This conductor takes 200 A continuously from a bus bar to a meter's contact jaw. Two per box; 40,000 a year.

Put the datum on the jaw's axis, at the face of the steel post that the conductor sits on; u runs towards the bus and z forward. The post is 16 across with an 8.4 mm square neck, which must keep the conductor from turning. The bus is 25 wide, with its front face at z -66.5 and an M10 stud at u 48. The stud takes a washer 23 across and a nut, tightened from the front.

An earthed steel plate ends at u 2, its face at z -36. The other phase's bus starts at u 83.5. Keep 9.5 from both. The box stands outdoors at up to 60 °C, and its air can be damp.

Two faces 66.5 mm apart in depth and 48 mm apart in plan call for a Z-shaped bar. It is ETP copper, 25 x 3 mm, pierced and bent in a progressive die, then tinned against damp.

The section carries 200 / 75 = 2.7 A/mm². With about 0.115 m between the joints it loses some 1 W, which the bus and the jaw can carry away.

The upright leg stands at u 27. Its near face is 23.5 mm from the earthed plate's edge. On the other side the foot is flat from u 31.5, and the washer begins at 36.5, so the washer clears the bend by 5 mm. The bar ends at u 60.5, 23 mm short of the other phase.

An 8.6 mm square hole fits the post's neck. The stud's hole is 11 mm and takes up tolerance between the two ends. Inside bend radii equal the thickness.

The model, in FreeCAD:

```python
"""Short strap."""

import FreeCAD as App
import Part
from FreeCAD import Vector

T = 1.5
METER_Y = 191
JAW_Y = 38
BAR_HOLE = 11
BRIDGE_H = 50
BLOCK_H = 36
KEY_HOLE = 8.6
BLOCK_Z = T + BRIDGE_H
SEAT = BLOCK_Z + BLOCK_H
BAR_W = 25
STRAP_T = 3
LOWER_Y = 277
BUS_Z = 21
FOOT_L = 21


def stepped(rise, drop, t):
    """Middle line of a bar that runs from its terminal and steps back onto a bus."""
    leg = rise - FOOT_L
    return [(u, v + t / 2) for u, v in [(-BAR_W / 2, 0), (leg, 0), (leg, -drop), (rise + BAR_W / 2, -drop)]]


SHORT_STRAP = stepped(LOWER_Y - METER_Y - JAW_Y, SEAT - BUS_Z, STRAP_T)


def bent(path, t, r, width):
    """A stepped strip bent along its middle line in XZ, centred on y = 0."""
    start, upper, lower, end = path
    h = t / 2
    inner = [(upper[0] - h, upper[1] - h), (lower[0] + h, lower[1] + h)]
    outer = [(upper[0] + h, upper[1] + h), (lower[0] - h, lower[1] - h)]
    outline = [
        (start[0], start[1] + h),
        outer[0],
        inner[1],
        (end[0], end[1] + h),
        (end[0], end[1] - h),
        outer[1],
        inner[0],
        (start[0], start[1] - h),
    ]
    points = [Vector(x, -width / 2, z) for x, z in outline]
    strip = Part.Face(Part.makePolygon(points + points[:1])).extrude(Vector(0, width, 0))
    for radius, corners in ((r, inner), (r + t, outer)):
        edges = [
            e for e in strip.Edges
            if any((e.CenterOfMass - Vector(x, 0, z)).Length < 1e-4 for x, z in corners)
        ]
        strip = strip.makeFillet(radius, edges)
    return strip


path = SHORT_STRAP

bar = bent(path, STRAP_T, STRAP_T, BAR_W)
key_hole = Part.makeBox(KEY_HOLE, KEY_HOLE, 2 * STRAP_T, Vector(-KEY_HOLE / 2, -KEY_HOLE / 2, -STRAP_T))
bar_hole = Part.makeCylinder(
    BAR_HOLE / 2, 2 * STRAP_T, Vector(path[-1][0] - BAR_W / 2, 0, path[-1][1] - STRAP_T)
)

result = bar.cut(key_hole).cut(bar_hole)
Part.show(result)
```
